A hydraulic motor turns a grab through this gear with up to 330 Nm, in starts and stops both ways. It meshes with a ring gear of 54 teeth, module 4, pressure angle 20°, at 142 mm centres. Measured up from the lower face of the ring's teeth, these are 27 mm high; the motor's 25 mm shaft ends at 1 mm and has its shoulder at 39 mm, with an 8 mm key between 4 and 36 mm. Below, a bronze bush of 40 mm bore lies between -2 and -14 mm. A 32 mm washer, 5 mm thick, and an M8 screw hold the gear on the shaft's end. Gear and motor go in together through an 82.6 mm hole. The gears run in grease; 30 pieces a year.

Centre distance and module leave 17 teeth: 2 × 142/4 - 54. The tip diameter is 76 mm, which passes the 82.6 mm hole. The teeth are 28 mm long and cover the ring's 27 mm.

At the 34 mm pitch radius, 330 Nm gives 9.7 kN. Bending at the tooth root is about 300 MPa, so the gear is 42CrMo4, hobbed and induction hardened.

A hub of 45 mm runs up to the shaft's shoulder at 39 mm and gives the key its full length. Below the teeth, a hollow stub of 39.96 mm turns in the bush, so the teeth lie between two supports instead of hanging from the motor. The washer and screw sit inside the stub.

The keyway is broached to 8 P9 (7.949 to 7.985 mm), the tight fit for a torque that reverses. A sliding fit of 8.1 mm would be at least 0.1 mm wider than the key: at each reversal the gear would knock across this play, with up to 26 kN on the key (330 Nm at 12.5 mm), and beat key and keyway out. The gear is drawn onto the key by the thread in the shaft's end, not hammered on, which would harm the motor. Bore and stub are ground after hardening, so that they run true to each other.

The part in CadQuery (millimetres):

```python
"""Pinion."""

from math import acos, cos, degrees, pi, radians, sin, tan
import cadquery as cq

MODULE = 4
PINION_TEETH = 17
BACKLASH = 0.2
PINION_T = 28
HUB = 45
PINION_L = 39
END_WASHER = 32
STUB = 40
STUB_L = 13
STUB_PLAY = 0.04
MOTOR_SHAFT = 25
KEY_W = 8
KEY_TOP = 15.8
KEYWAY = KEY_W - 0.03  # 8 P9 (7.949 to 7.985): tight on the DIN 6885 key, for a torque that reverses


def polar(at, r, angle):
    return at[0] + r * cos(radians(angle)), at[1] + r * sin(radians(angle))


def gear_outline(teeth):
    """Involute teeth of 20 degrees, the first on +x."""
    pitch = MODULE * teeth / 2
    base, root, tip = pitch * cos(radians(20)), pitch - 1.25 * MODULE, pitch + MODULE

    def half(r):  # half a tooth's angle at radius r
        a = acos(base / r)
        return degrees((pi * MODULE - BACKLASH) / 4 / pitch + tan(radians(20)) - radians(20) - tan(a) + a)

    start = max(base, root + 0.3 * MODULE)
    flank = [(r, half(r)) for r in (start + (tip - start) * (k / 5) ** 1.5 for k in range(6))]
    foot = [(root + (start - root) * up, flank[0][1] + degrees(wider * MODULE / root)) for up, wider in ((1, 0), (0.4, 0.05), (0, 0.2))]  # the hob's root radius
    outline = cq.Workplane("XY").moveTo(*polar((0, 0), start, -flank[0][1]))
    for a in (360 * k / teeth for k in range(teeth)):
        rise = [polar((0, 0), r, a - h) for r, h in flank]
        fall = [polar((0, 0), r, a + h) for r, h in flank[::-1]]
        outline = (
            outline.spline(rise[1:], includeCurrent=True)
            .threePointArc(polar((0, 0), tip, a), fall[0])
            .spline(fall[1:], includeCurrent=True)
        )
        gap = [polar((0, 0), r, a + h) for r, h in foot[1:]]
        gap += [polar((0, 0), r, a + 360 / teeth - h) for r, h in foot[::-1]]
        for point in gap:
            outline = outline.lineTo(*point)
    return outline.close()


hub = cq.Workplane("XY").circle(HUB / 2).extrude(PINION_L)
stub = (
    cq.Workplane("XY")
    .circle((STUB - STUB_PLAY) / 2)
    .circle((END_WASHER + 1.5) / 2)
    .extrude(-STUB_L)
)
bore = cq.Workplane("XY").circle(MOTOR_SHAFT / 2).extrude(PINION_L)
keyway = cq.Workplane("XY").box(KEY_TOP, KEYWAY, PINION_L, centered=(False, True, False))

pinion = (
    gear_outline(PINION_TEETH)
    .extrude(PINION_T)
    .union(hub)
    .union(stub)  # runs in the cover's bush, so that the teeth lie between two bearings
    .cut(bore)
    .cut(keyway)
)

result = pinion
```
